The ratings of an electrical plug-in unit must stay legible on the outside of its painted steel door for the unit's life, indoors. The plate that carries them is held by four 2 mm rivets at the corners of a 134 × 54 mm rectangle, with heads 3.5 mm across, and needs a clear field of at least 110 × 45 mm, centred between them. The shop makes 1,500 a year and deburrs small cut pieces in a tumbler, which bends thin sheet.

A plate that only has to stay legible indoors can be bare 5052 aluminium: it does not rust and needs no paint. It is laser-cut, then tumbled to take off the burr.

The tumbler sets the thickness. At 1.21 mm the plate is stiff enough to come out flat.

The outline is 143 × 63 mm, which puts the rivet centres 4.5 mm from each edge and leaves about 3.4 mm of metal outside the 2.1 mm holes. Between the rivet heads there is a plain field of 130 × 50 mm for the ratings. Corners of 3 mm radius leave no sharp points on the door.

The part in FreeCAD (millimetres):

```python
"""Nameplate."""

import FreeCAD as App
import Part
from FreeCAD import Vector

THIN = 1.21
SIDES = (1, -1)
LABEL_X = 345
NAMEPLATE_RIVETS = [(LABEL_X + 67 * i, 27 * j) for i in SIDES for j in SIDES]


def block(xs, ys, z0, z1, r=0):
    """A rectangle at z0, drawn to z1."""
    box = Part.makeBox(xs[1] - xs[0], ys[1] - ys[0], z1 - z0, Vector(xs[0], ys[0], z0))
    if r:
        upright = [e for e in box.Edges if e.BoundBox.ZLength > (z1 - z0) / 2]
        box = box.makeFillet(r, upright)
    return box


def span(middle, size):
    return middle - size / 2, middle + size / 2


def holes(points, d, z0, z1):
    return [Part.makeCylinder(d / 2, z1 - z0, Vector(x, y, z0)) for x, y in points]


# on the door's outside
plate = block(span(LABEL_X, 143), span(0, 63), 0, THIN, r=3)
plate = plate.cut(holes(NAMEPLATE_RIVETS, 2.1, -1, THIN + 1))

result = plate
Part.show(result)
```
